This part closes the plain end of a linear motor's coil unit and forms one end of the mould when resin is cast round the winding. Heights are from the working face, widths from the centreline.

- The core behind it is 100 mm wide and 43 mm high. A carriage bolts to the core's back and must touch nothing else.
- Three M3 threads lie 38 mm up, at 0 and ±40 mm. They start 2.5 mm behind the core's end and are 4 mm deep; screws may go 7 mm in.
- The resin's flanks are at ±65 mm, its top is 32 mm up, and it should grip the part's edges.
- Magnets pass 0.8 mm below at 2 m/s, and heat is tight.
- Nothing but a label may stand proud of the outer face. There is room for 10 mm of thickness.

Expect coolant mist. 1,000 a year.

Moving over magnets, a metal plate would carry eddy currents and heat up; aluminium would lose an estimated 14 to 20 W. Phenolic laminate doesn't conduct. It is bought at its finished 7 mm thickness, and profile and holes are machined from one side in one set-up.

The counterbores are 6 mm wide and 4 mm deep, so a 3 mm screw head lies 1 mm below the surface. The 3 mm left under it lets an M3 x 10 screw reach 7 mm into the core, through the whole thread. The 3.4 mm holes allow for its position.

The plate is 42.7 mm high and so stays 0.3 mm below the carriage. Up to 28 mm it is 126 mm wide, which leaves 2 mm for resin to wrap each edge. A curve then widens it to 130 mm at the resin's top, so the resin runs out against the plate's own flank. The two upper corners are rounded to 0.6 mm.

The part in CadQuery (millimetres):

```python
"""End plate."""

import cadquery as cq

LENGTH, WIDTH, HEIGHT = 200, 130, 43
CORE_L = 186
PLATE_T, PLATE_H, CORNER_R = (LENGTH - CORE_L) / 2, HEIGHT - 0.3, 0.6
SCREW_PITCH, SCREW_Z, CLEAR_D, CBORE_D, CBORE_DEPTH = 40, 38, 3.4, 6, 4
SCREW_Y = (-SCREW_PITCH, 0, SCREW_PITCH)
LEDGE_Z = 32
SKIN, SKIN_RUN = 2, 4  # the flanks run on over the plates' edges


def make_end_plate():
    ear, side, under = WIDTH / 2, WIDTH / 2 - SKIN, LEDGE_Z - SKIN_RUN
    return (
        cq.Workplane("XY")
        .moveTo(0, 0)
        .lineTo(side, 0)
        .lineTo(side, under)
        .tangentArcPoint((ear, LEDGE_Z), relative=False)
        .lineTo(ear, PLATE_H)
        .lineTo(0, PLATE_H)
        .mirrorY()
        .extrude(-PLATE_T)
        .edges("|Z and >Y")
        .fillet(CORNER_R)
        .pushPoints([(y, SCREW_Z) for y in SCREW_Y])
        .cboreHole(CLEAR_D, CBORE_D, CBORE_DEPTH)
    )


result = make_end_plate()
```
